- Job: the carrier gas port of a valve, a face seal 1/4 end welded to the valve's body.
- Datum: the weld face. The body's stub there is 6.35 mm outside with a 4.6 mm bore.
- The sealing bead's top lies 21 mm from the datum, on a 7.85 mm circle, 0.4 mm proud of an 11.4 mm head.
- A one-piece female nut is slipped on before welding and pulls on a 12.65 mm collar, whose back is 4.8 mm behind the bead. The nut's back bore is 9.1 mm, over 3.1 mm of length.
- To open the joint, the nut is slid back until its rear is 2.4 mm from the weld. It must still be guided there.
- Corrosive vapours and nitrogen, vacuum to 10 bar, up to 120 °C, baked out at 200 °C, ultrahigh purity.
- 3,000 a year.

Gas purity and a sound weld to the body point to 316L, turned from bar and electropolished. The bead is part of the same turning and is polished, since it seals on a metal gasket.

The weld end copies the stub, 6.35 mm outside and 4.6 mm inside. Both sides of the butt then have 0.875 mm of wall and melt alike, and the bore runs through without a step.

The nut needs a thicker neck: 8.9 mm leaves 0.1 mm all round in its back bore. Thin tube and neck are joined by a ramp. I keep the tube to 1.2 mm and the ramp to 1.8 mm, so the full neck begins 3 mm from the weld. With the nut slid back that far, its bore covers 2.4 to 5.5 mm, so most of it still rides on the neck. A longer tube would let the nut drop and tilt.

The model, in build123d:

```python
"""Short gland."""

from build123d import *

EDGE = 0.3  # broken edges
CARRIER_BORE = 4.6
TUBE_D = 6.35
BEAD_CIRCLE, BEAD_H, BEAD_R = 7.85, 0.4, 0.8
HEAD_D, COLLAR_D, HEAD_L, COLLAR_T, NECK_D = 11.4, 12.65, 4.8, 1.8, 8.9
SHORT_GLAND = 21
TUBE_L, RAMP_L = 1.2, 1.8  # so short that the nut stays on the neck
ON_BASE = (Align.CENTER, Align.CENTER, Align.MIN)


def disc(d, z0, z1, mode=Mode.ADD):
    """A round length on the axis of the piece being built."""
    with Locations((0, 0, z0)):
        Cylinder(d / 2, z1 - z0, align=ON_BASE, mode=mode)


def bore(d, z0, z1):
    disc(d, z0, z1, Mode.SUBTRACT)


def cone(d0, d1, z0, z1, mode=Mode.ADD):
    with Locations((0, 0, z0)):
        Cone(d0 / 2, d1 / 2, z1 - z0, align=ON_BASE, mode=mode)


def rims(*places):
    """The round edges at each (diameter, height)."""
    return [e for e in edges().filter_by(GeomType.CIRCLE) for d, z in places
            if abs(e.radius - d / 2) < 0.001 and (e.arc_center - Vector(0, 0, z)).length < 0.001]


length = SHORT_GLAND
passage = CARRIER_BORE
tube_d = TUBE_D
tube_l = TUBE_L
ramp_l = RAMP_L

with BuildPart() as part:
    collar_z = length - HEAD_L
    disc(tube_d, 0, tube_l)
    cone(tube_d, NECK_D, tube_l, tube_l + ramp_l)
    disc(NECK_D, tube_l + ramp_l, collar_z)
    disc(COLLAR_D, collar_z, collar_z + COLLAR_T)
    disc(HEAD_D, collar_z, length - BEAD_H)
    chamfer(rims((HEAD_D, length - BEAD_H), (COLLAR_D, collar_z + COLLAR_T)), EDGE)
    with Locations((0, 0, length - BEAD_R)):
        Torus(BEAD_CIRCLE / 2, BEAD_R)
    bore(passage, 0, length)

result = part.part
```
